We need the cover that closes a balance's works against spills and carries its draft shield. Datum: pan axis (0,0), bench z 0, y rearward, mm.

Chassis posts, 2.9 screws from below: (±107,−50,32), (±107,125,44). Display stand: skin ends at y −101.4; a lip reaches on under the cover to y −94.8, 1.5 mm inside its wall, with a foam seal between. Port plate: rear, 128 wide, top z 36. Front pane, 194 × 3: front y −85.5, foot z 61.9.

Door rails: backs x ±92, M3 screws y −45/15/75, z 72.5. Door carriers pass outside them at z 61. Door pinions, 19.2 across: (±88,97), hubs down to z 65.2.

Shield plate and rear wall rest at z 78. Plate hole 22.8 and pan hub 13.3 lie on the axis; the hub's roof, z 84.9, sinks 1.5. Wall: M3 (±60,85), (±60,104); 4 mm peg holes (±36,98); 21.5 mm cable hole (0,96). An earthing leaf, 7 × 0.3, lies sunk in the deck under the wall's screw (60,85) and runs forward to y 52, under the shield plate.

The calibration weight's necks, top (±30,−66,62), mustn't jump out.

A palm puts 50 N on the plate. Cleaning: 70% ethanol. 3,000 a year.

Posts, pockets, a collar and rail seats in one skin suit injection moulding. I take PBT-GF30, which is stiff and stands wiping with ethanol, with walls of mostly 2.5 mm. The edges of the front and rear openings lean 3°, because the mould halves shut on each other there.

Liquid is to be kept out by shape. A collar round the pan hub rises 4 mm above the deck and ends 2.9 mm under the hub's roof, so 1.4 mm remains when the pan sinks. Its 18 mm bore leaves over 2 mm round the hub.

The pinions run in cups closed below. Each cup's floor is 1.5 mm above the rail ledge, which falls outward 1 in 60, so spills run out.

The front pane stands in a slot 18 mm deep, with 0.2 mm of play on each face at the foot and more at the mouth to lead it in. The shoulders stay below z 59.5, clear of the passing carriers. Two keepers hang 0.8 mm above the weight's necks.

The part in CadQuery (millimetres):

```python
"""Housing."""

from math import radians, tan
import cadquery as cq

EDGE_R = 1.2  # the edges of housing and stand; their inside corners take the same, half a wall
SHUT = 3  # the edges of a moulding's openings lean so far, as the mould's halves shut on each other there
SHEET = 1.5  # thickness of the rear wall's sheet


def pair(x, *rest):
    return [(x, *rest), (-x, *rest)]


BASE_W = 234
BASE_REAR = 148
BASE_R = 10
SEAM_Y = -101
SKIRT_Z = 11
WALL = 2.5
CROWN = [(-105, 40.5), (10, 52.5), (150, 59.5)]  # the arc of the base's top
SHOULDER_Y = -119  # the body is drawn from here, then cut off at the seam
PLINTH_W, PLINTH_FRONT, PLINTH_REAR, LIP_REAR = 204, -88.5, 117, -79.5
LEDGE_Z, DECK_Z, LIP_Z = 61.9, 78, 80
DIMPLES = pair(109, 139)
COLLAR_D, COLLAR_Z, CABLE_HOLE, CABLE_D = 18, 82, (0, 96), 17
TOWERS = [*pair(107, -50, 32), *pair(107, 125, 44)]  # carry the housing
PILOT, CORE_DRAFT = 2.25, 0.55  # cored holes for thread-forming screws 2.9
PORT_W = 128
PORT_TOP = 36
MODULE = 0.8
TEETH = 22
GEAR_R = MODULE * TEETH / 2
WEIGHT_Y = -66
WEIGHT_Z = 54
NECK_D = 16
SADDLE_X = 32
PITCH_X = 96.8
SLIDE_Z = 72.5
PINION_Y = 97
RAIL_BACK = -4.8
RAIL_SCREWS = (-45, 15, 75)
GLASS = 3
BOND = 0.2
FRONT_Y = -85.5
FRONT_W = 194
WALL_Y = 76
WALL_REAR = 115
WALL_SCREWS = [*pair(60, 85), *pair(60, 104)]
WALL_PEGS, WALL_PEG_D = pair(36, 98), 4
CONTACT_W = 7
CONTACT_T = 0.3
CONTACT_TIP = 52


def pad(x0, x1, y0, y1, z0, z1, draft=1, r=0):
    """A rectangle drawn from z0 to z1, narrowing by the draft."""
    sketch = cq.Sketch().rect(x1 - x0, y1 - y0)
    if r:
        sketch = sketch.vertices().fillet(r).reset()
    solid = (
        cq.Workplane("XY", origin=((x0 + x1) / 2, (y0 + y1) / 2, 0))
        .placeSketch(sketch)
        .extrude(abs(z1 - z0), taper=draft)
    )
    if z1 < z0:
        solid = solid.mirror("XY")
    return solid.translate((0, 0, z0))


def posts(places, d, z0, z1, draft):
    """Round bosses or holes, d across at z1 and widening toward z0."""
    length = abs(z1 - z0)
    cone = cq.Solid.makeCone(
        d / 2 + length * tan(radians(draft)), d / 2, length,
        cq.Vector(0, 0, 0), cq.Vector(0, 0, 1 if z1 > z0 else -1),
    )
    return (
        cq.Workplane("XY", origin=(0, 0, z0))
        .pushPoints(places)
        .eachpoint(lambda loc: cone.moved(loc), True)
    )


def housing_body(inset):
    side = BASE_W / 2 - inset
    (y0, z0), (y1, z1), (y2, z2) = [(y, z - inset) for y, z in CROWN]
    crown = (
        cq.Workplane("YZ")
        .moveTo(y0, z0)
        .threePointArc((y1, z1), (y2, z2))
        .lineTo(y2, 0)
        .lineTo(y0, 0)
        .close()
        .extrude(BASE_W, both=True)
    )
    return (
        pad(-side, side, SHOULDER_Y + inset, BASE_REAR - inset, SKIRT_Z, LEDGE_Z, r=BASE_R - inset)
        .intersect(crown)
        .faces(">Z").edges("not <Y").fillet(EDGE_R)
    )


PINION_CUPS, CUP_D, CUP_Z = pair(PITCH_X - GEAR_R, PINION_Y), 2 * GEAR_R + 3.5, LEDGE_Z + 1.5  # closed below, so that spills drain out along the rail


def housing_room():
    ledge, deck = PLINTH_W / 2 - WALL, PITCH_X + RAIL_BACK - WALL
    room = (
        housing_body(WALL)
        .union(pad(-ledge, ledge, PLINTH_FRONT + WALL, PLINTH_REAR - WALL, 30, LEDGE_Z - WALL, r=5 - WALL))
        .faces(">Z").edges().fillet(EDGE_R)
        .union(pad(-deck, deck, LIP_REAR - 0.5, WALL_REAR - 1.5, LEDGE_Z - 2 * WALL, DECK_Z - WALL, 0.6, 2))
        .cut(posts(PINION_CUPS, CUP_D + 4.4, DECK_Z, CUP_Z - 2.2, 1))
        .faces(">Z").edges().fillet(EDGE_R)
    )
    for y in RAIL_SCREWS:  # flat seats for their heads
        room = room.union(pad(-deck, deck, y - 3.5, y + 3.5, LEDGE_Z - 2 * WALL, DECK_Z - WALL, 0.6))
    return room


def rail_seat():
    """The flat seat of the right rail, with a ledge that drains outward."""
    x, out = PITCH_X + RAIL_BACK, 60
    plan = (
        cq.Workplane("XY")
        .polyline([(x, LIP_REAR), (x + out, LIP_REAR - out / 60), (x + out, BASE_REAR + out), (x, BASE_REAR + out)])
        .close()
        .extrude(LIP_Z + 1)
    )
    corner = cq.Vertex.makeVertex(x, LIP_REAR, LEDGE_Z)
    seat = (
        cq.Workplane("XZ", origin=(0, BASE_REAR + out, 0))
        .polyline([(x, LEDGE_Z), (x + out, LEDGE_Z - out / 60), (x + out, LIP_Z + 1), (x, LIP_Z + 1)])
        .close()
        .extrude(BASE_REAR + out - LIP_REAR + 1)
        .intersect(plan)
        .edges().filter(lambda e: e.distance(corner) < 0.01)
        .fillet(EDGE_R)
    )
    bores = (
        cq.Workplane("YZ", origin=(x + 1, 0, 0))
        .pushPoints([(y, SLIDE_Z) for y in RAIL_SCREWS])
        .circle(1.7)
        .extrude(-(WALL + 2))
    )
    return seat.union(bores)


def port_notch():
    return pad(-PORT_W / 2 - 1, PORT_W / 2 + 1, BASE_REAR - 6, BASE_REAR + 4, SKIRT_Z, PORT_TOP + 0.5, SHUT)


def housing_mouth():
    """The open front: the side walls are eased on the inside, so that their edges lean."""
    half = BASE_W / 2 - WALL + 0.9
    return pad(-half, half, SEAM_Y - 1.2, SEAM_Y + 4, SKIRT_Z, CROWN[0][1] - WALL - 1, SHUT)


def make_housing():
    room = housing_room()
    for x, y, z in TOWERS:
        room = room.cut(posts([(x, y)], 6, LEDGE_Z, z, 0.6))
    for x, _ in pair(SADDLE_X - 2, 0):  # keepers over the calibration weight
        room = room.cut(pad(x - 1, x + 1, WEIGHT_Y - 6, WEIGHT_Y + 6, DECK_Z, WEIGHT_Z + NECK_D / 2 + 0.8, 0.6))

    housing = (
        housing_body(0)
        .union(pad(-PLINTH_W / 2, PLINTH_W / 2, PLINTH_FRONT, PLINTH_REAR, 30, LIP_Z, r=5))
        # the foot of the plinth, all round
        .edges(cq.selectors.BoxSelector(
            (-PLINTH_W / 2 - 1, PLINTH_FRONT - 1, 35), (PLINTH_W / 2 + 1, PLINTH_REAR + 1, 60)
        ))
        .fillet(2)
    )
    seam = (
        cq.Workplane("YZ")
        .polyline([(SEAM_Y, 0), (SEAM_Y + 0.6, 60), (SHOULDER_Y, 60), (SHOULDER_Y, 0)])
        .close()
        .extrude(BASE_W, both=True)
    )
    above_deck = (
        cq.Workplane("YZ")
        .polyline([(LIP_REAR, DECK_Z), (LIP_REAR - 0.1, LIP_Z + 1), (BASE_REAR, LIP_Z + 1), (BASE_REAR, DECK_Z)])
        .close()
        .extrude(BASE_W, both=True)
    )
    seat = rail_seat()
    housing = housing.cut(seam).cut(above_deck).cut(seat).cut(seat.mirror("YZ")).cut(room)

    play = BOND + (LIP_Z - LEDGE_Z) * tan(radians(0.55))
    housing = (
        housing
        .cut(pad(-FRONT_W / 2 - 2 * play, FRONT_W / 2 + 2 * play, FRONT_Y - play, FRONT_Y + GLASS + play, LIP_Z, LEDGE_Z, 0.55))
        .union(posts([(0, 0)], COLLAR_D + 4, DECK_Z, COLLAR_Z, 2))  # keeps spills out of the cell
        .cut(posts([(0, 0)], COLLAR_D, COLLAR_Z, DECK_Z - WALL, 1))
        .union(posts([CABLE_HOLE], CABLE_D + 3.6, DECK_Z, DECK_Z + 3, 2))
        .cut(posts([CABLE_HOLE], CABLE_D, DECK_Z + 3, DECK_Z - WALL, 1))
        .cut(posts(PINION_CUPS, CUP_D, DECK_Z, CUP_Z, 1))
        .union(posts(WALL_PEGS, WALL_PEG_D - 0.2, DECK_Z, DECK_Z + 2, 1))
    )

    (x, y), half = WALL_SCREWS[0], CONTACT_W / 2 + 0.3
    contact = (
        cq.Workplane("XY", origin=(x - half, WALL_Y, DECK_Z - CONTACT_T))
        .box(2 * half, y + half - WALL_Y, CONTACT_T, centered=False)
    )
    contact_tip = (
        cq.Workplane("XY", origin=(x - half, CONTACT_TIP - 1, DECK_Z - 1))
        .box(2 * half, WALL_Y + SHEET * 2 - CONTACT_TIP + 1, 1, centered=False)
    )
    screw_holes = (
        cq.Workplane("XY", origin=(0, 0, DECK_Z))
        .pushPoints(WALL_SCREWS)
        .circle(3.4 / 2)
        .extrude(-WALL)
    )
    housing = housing.cut(contact).cut(contact_tip).cut(screw_holes)

    for x, y, z in TOWERS:
        housing = housing.cut(posts([(x, y)], PILOT, z, z + 11.5, CORE_DRAFT))
    return (
        housing
        .cut(posts(DIMPLES, 3, LEDGE_Z, CROWN[2][1] - 0.7, 3))
        .cut(port_notch())
        .cut(housing_mouth())
    )


result = make_housing()
```
